- Job: closes the top of a network module's shell, carries a chip's heat to the host's cage and holds a shield spring.
- Datum: x forward from the module's rear end, z up from the shell's underside, mm.
- Body: side walls end at z = 7.2; a rear bar spans x = 0 to 0.8 with its underside at z = 6.6; a fixed neck begins at x = 47.5.
- Body's walls: 12.0 apart at the top, 13.5 over their outsides and 13.4 behind x = 32.3. From x = 4.3 their tops slope down to z = 6.4 at the bar. At x = 39.3 each has a notch for a side finger and a tab of the lid above it, 8.3 long at the top, narrowing to 6.5 at z = 5.55 and going on down to z = 3.3.
- Neck's notch: 2.8 wide, through the neck's roof from x = 47.5 to 48.5, for a key on the lid.
- Cage roof: z = 8.95.
- Board: top at z = 3.25. An M1.6 screw comes up through it at x = 33.3, its tip at z = 6.55.
- Chip: 9 x 9, 0.9 W, centred at x = 25.5, top at z = 4.15. Between it and the lid goes a soft pad, 7.5 x 7.5 x 2.0, to be squeezed 10 to 25%.
- Shield spring: 0.1 thick, with two 1.1 holes 6.8 apart at x = 34.3; two fingers 2.0 wide rise at x = 39.3, 4.6 apart. Two more stand out at the sides there, centred at z = 4.45. A 3.8 hole at x = 33.3 lets the screw's boss through.
- Label: 29.2 x 11.2 x 0.1, centred at x = 19.9.
- 300,000 a year.

Heat and shielding both ask for metal, and the pedestal, boss and hook ask for a casting: zinc, plated with copper and nickel. It pulls straight from the die.

One screw is enough because a tongue at the rear hooks under the body's bar. The boss stops 0.1 above the board, and three ribs 0.14 high are crushed to the board's real thickness. The screw's tip then has 3.2 of thread, two diameters, in a cored 1.52 hole.

The pedestal is 9.6 square. A recess 0.8 deep keeps the pad in place, and its face lies 1.6 above the chip, so the 2.0 pad is squeezed by 20%.

The top is at z = 8.55, and 8.45 behind the fingers. The label lies in a 0.1 recess, flush, so the cage can't scrape it off. Two 1.0 studs pass through the spring and are staked over it. The program draws them staked; the die must cast them plain and 0.97 long, as their 1.7 heads would lock in it. The finger windows are 6.5 x 2.4.

The part in CadQuery (millimetres):

```python
"""Lid. x runs back from the module's front, and z = 0 lies 1.9 below the shell's underside: the brief's x is 65 - x, its z is z - 1.9."""

import math

import cadquery as cq

DRAFT = 0.6
LENGTH, SFP_W, SFP_H = 65, 13.55, 8.55
BELLY = 1.9
TOP = BELLY + SFP_H
OPEN_X, OPEN_W = LENGTH - 10.4, 11.9
CARD_T = 1
CARD_Z = BELLY + 2.25  # the card's lower face, which puts its middle in the host connector's slot
CARD_TOP = CARD_Z + CARD_T
NOSE_H = 13.2
NECK_Z = 10.3
LID_X = 17.7
STEP_X, STEP_W, STEP_H = 32.7, 0.1, 0.1
SEAM_Z, RAMP_X, RAMP_Z, SEAM_END_Z = 9.1, 60.7, 8.8, 8.3
BAR_X = 64.2
BAR_Z = 8.5
WALL = 0.8
CAST_R = 0.3
GAP = 0.05
PLAY = 0.1
SLOT_X, SLOT_L, SLOT_W = 25.7, 6.5, 2.4
TAB_L, KEY_W, KEY_X = 8.3, 2.6, 16.5
LABEL_X, LABEL_L, LABEL_W, LABEL_R, LABEL_T, LABEL_PLAY = 45.1, 29.2, 11.2, 1, 0.1, 0.15
LID_UNDER, HOOK_X, HOOK_Z, REAR_WALL, TRACK_ROOM = 9.6, 64.8, 7.8, 1, 0.2
SCREW_X = 31.7
BOSS_D = 3.4
PILOT_D = 1.52
PILOT_DEPTH = 4
CRUSH_W, CRUSH_H = 0.25, 0.14
PHY_X = 39.5
PHY_H = 0.9
PEDESTAL_W = 9.6
PEDESTAL_R = 1.2
PAD_W, PAD_T, PAD_R, PAD_SQUEEZE, PAD_RIM, PAD_PLAY = 7.5, 2, 0.5, 0.4, 0.8, 0.2
EMI_T = 0.1
STUD_X, STUD_Y, STUD_D, STUD_HEAD, STUD_HEAD_H = 30.7, 3.4, 1, 1.7, 0.3
FINGER_W, FINGER_Y, FINGER_Z = 2, 2.3, TOP - 4.1
PEG_Y = 5.3


def across(points, width):
    """Extrudes a side view (x, z) to both sides of the middle."""
    return cq.Workplane("XZ").polyline(points).close().extrude(width / 2, both=True)


def block(x0, x1, width, z0, z1):
    return across([(x0, z0), (x1, z0), (x1, z1), (x0, z1)], width)


def rounded(length, width, radius):
    return cq.Sketch().rect(length, width).vertices().fillet(radius)


def shell_outline():
    """The shell's drafted sides, which step in behind the EMI fingers."""
    outline = cq.Workplane("XY")
    lean = NOSE_H * math.tan(math.radians(DRAFT))
    for x0, x1, width in ((0, STEP_X, SFP_W + STEP_W), (STEP_X, LENGTH, SFP_W)):
        side = width / 2
        outline = outline.union(
            cq.Workplane("YZ", origin=(x0, 0, 0))
            .polyline([(-side, 0), (side, 0), (side - lean, NOSE_H), (lean - side, NOSE_H)])
            .close()
            .extrude(x1 - x0)
        )
    return outline


def side_tab(gap):
    """Side view of the lid's tab over a side finger."""
    root, tip, z = TAB_L / 2 - gap, SLOT_L / 2 - gap, FINGER_Z + FINGER_W / 2 + PLAY
    return [(SLOT_X - root, SEAM_Z), (SLOT_X - tip, z), (SLOT_X + tip, z), (SLOT_X + root, SEAM_Z)]


staked = True

deck, end, hollow_end, inner = TOP - STEP_H, BAR_X - 2 * GAP, RAMP_X - 0.3, OPEN_W - 2 * PLAY
pad_top = CARD_TOP + PHY_H + PAD_T - PAD_SQUEEZE
boss_end = (SCREW_X, 0, CARD_TOP + PLAY)

# Deck with flanges, ramp, side tabs and key
lid = (
    across([(LID_X, SEAM_Z), *side_tab(2 * GAP), (RAMP_X, SEAM_Z), (end, SEAM_END_Z + GAP), (end, RAMP_Z),
            (RAMP_X, deck), (STEP_X, deck), (STEP_X, TOP), (LID_X, TOP)], 2 * SFP_W)
    .intersect(shell_outline())
    .edges("|X")
    .filter(lambda e: e.Center().z > deck - GAP)
    .fillet(CAST_R)
    .cut(block(LID_X + WALL, hollow_end, OPEN_W + 2 * GAP, 0, LID_UNDER))
    .union(block(KEY_X + 2 * GAP, LID_X + WALL, KEY_W, LID_UNDER, NECK_Z))
)

# Tongue that hooks under the body's rear bar
lid = lid.union(
    across([(hollow_end, LID_UNDER), (hollow_end, SEAM_Z), (end - 0.3, HOOK_Z), (HOOK_X, HOOK_Z),
            (HOOK_X, BAR_Z - GAP), (end, BAR_Z - GAP), (end, RAMP_Z - 2 * GAP)], inner)
)

# Screw boss and rear wall, which clear the thickest board, and heat pedestal
boss = (
    cq.Workplane("XY", origin=(SCREW_X, 0, LID_UNDER))
    .circle(BOSS_D / 2)
    .extrude(CARD_TOP + PLAY - LID_UNDER, taper=1.5)
)
rear_wall = (
    cq.Workplane("XY", origin=(OPEN_X - REAR_WALL / 2, 0, LID_UNDER))
    .rect(REAR_WALL, inner)
    .extrude(CARD_TOP + PLAY - LID_UNDER, taper=1.5)
)
pedestal = (
    cq.Workplane("XY", origin=(PHY_X, 0, LID_UNDER))
    .placeSketch(rounded(PEDESTAL_W, PEDESTAL_W, PEDESTAL_R))
    .extrude(pad_top - PAD_RIM - LID_UNDER, taper=3)
)
roots = cq.selectors.BoxSelector(
    (SCREW_X - BOSS_D, -PEG_Y, LID_UNDER - GAP),
    (PHY_X + PEDESTAL_W, PEG_Y, LID_UNDER + GAP),
    boundingbox=True,
)
lid = lid.union(boss).union(rear_wall).union(pedestal).edges(roots).fillet(CAST_R)

# Pad's seat, relief over the board's tracks, and cored screw hole
seat = (
    cq.Workplane("XY", origin=(PHY_X, 0, pad_top))
    .placeSketch(rounded(PAD_W + 2 * PAD_PLAY, PAD_W + 2 * PAD_PLAY, PAD_R))
    .extrude(-PAD_RIM)
)
pilot = cq.Workplane("XY", origin=boss_end).circle(PILOT_D / 2).extrude(PILOT_DEPTH, taper=DRAFT)
lead_in = cq.Solid.makeCone(PILOT_D / 2 + PLAY, 0, PILOT_D / 2 + PLAY, cq.Vector(*boss_end), cq.Vector(0, 0, 1))
lid = (
    lid.cut(seat)
    .cut(block(OPEN_X - REAR_WALL, OPEN_X, 2 * PEG_Y, CARD_TOP, CARD_TOP + TRACK_ROOM))
    .cut(pilot)
    .cut(cq.Workplane(obj=lead_in))
)

# Ribs on the boss, which the screw crushes to the board's thickness
lid = lid.union(
    cq.Workplane("XY", origin=boss_end)
    .polarArray((PILOT_D + BOSS_D) / 4, 0, 360, 3)
    .rect(2 * CRUSH_W, CRUSH_W)
    .extrude(-CRUSH_H)
)

# Studs, staked over the EMI spring beside its fingers' roots
head_d, head_h = (STUD_HEAD, STUD_HEAD_H) if staked else (STUD_D, STUD_HEAD_H * (STUD_HEAD / STUD_D) ** 2)
for d, z, height in ((STUD_D, LID_UNDER, EMI_T), (head_d, LID_UNDER - EMI_T, head_h)):
    lid = lid.union(
        cq.Workplane("XY", origin=(STUD_X, 0, z))
        .pushPoints([(0, -STUD_Y), (0, STUD_Y)])
        .circle(d / 2)
        .extrude(-height)
    )

# Windows of the top fingers, and the label's seat
windows = (
    cq.Workplane("XY", origin=(SLOT_X, 0, SEAM_Z))
    .pushPoints([(0, -FINGER_Y), (0, FINGER_Y)])
    .rect(SLOT_L, SLOT_W)
    .extrude(TOP - SEAM_Z)
)
label = (
    cq.Workplane("XY", origin=(LABEL_X, 0, deck - LABEL_T))
    .placeSketch(rounded(LABEL_L + 2 * LABEL_PLAY, LABEL_W + 2 * LABEL_PLAY, LABEL_R))
    .extrude(TOP - SEAM_Z)
)
result = lid.cut(windows).cut(label)
```
